The pilot opens the battery hatch of a model airplane with bare fingers, several times a day. Design the grip for its screw.

Datum: the flat seat on the hatch, z = 0, in a round recess 10.6 mm wide and about 1 mm deep. The screw is an M3 x 16 hexagon bolt, head 5.5 mm across flats and 2 mm high. Its hole in the hatch is 3.4 mm wide. Below, a threaded insert lies from z -6 to z -10, and the hole under it comes out at z -13, inside the airplane.

An O-ring of 2.8 mm bore and 1 mm cord goes under the grip, to keep the screw from working loose while the motor runs. The grip turns with the bolt and carries only finger torque. Order quantity is 60 a year.

Finger torque is small, so plain PLA will do, printed standing on its underside. The knob is 10 mm wide to fit the recess and 7 mm high, so about 6 mm stand out to be gripped. Ten flutes of 1 mm radius give the fingers hold.

The bolt's head sits in a hexagon pocket 5.7 mm across flats and is glued there. The pocket's floor is at z 5. That puts the bolt's tip at z -11, right through the insert and 2 mm short of the hole's open end, and the head is flush with the top. Between the hexagon's corners and the flutes at least 1.2 mm of wall remains.

Underneath, a conical seat, 1.3 mm deep where it meets the bolt's hole, centres the O-ring around the bolt. Tightening squeezes the ring by about a fifth before the knob sits on the hatch, and its friction holds the screw against vibration.

The model, in CadQuery:

```python
"""Canopy knob."""

import math

import cadquery as cq

KNOB_D = 10
KNOB_HIGH = 7
KNOB_SCREW_Z = 5

knob = (
    cq.Workplane("XY")
    .circle(KNOB_D / 2)
    .extrude(KNOB_HIGH)
    .polarArray(KNOB_D / 2 + 0.5, 0, 360, 10)
    .circle(1)
    .cutBlind(KNOB_HIGH)
)
knob = knob.cut(
    cq.Workplane("XY", origin=(0, 0, KNOB_SCREW_Z))
    .polygon(6, 2 * 2.85 / math.cos(math.pi / 6))  # takes the bolt's head
    .extrude(KNOB_HIGH)
)
knob = knob.cut(cq.Workplane("XY").circle(1.6).extrude(KNOB_HIGH))
knob = knob.cut(cq.Workplane(obj=cq.Solid.makeCone(2.9, 1.5, 1.4)))  # the O-ring's seat

result = knob
```
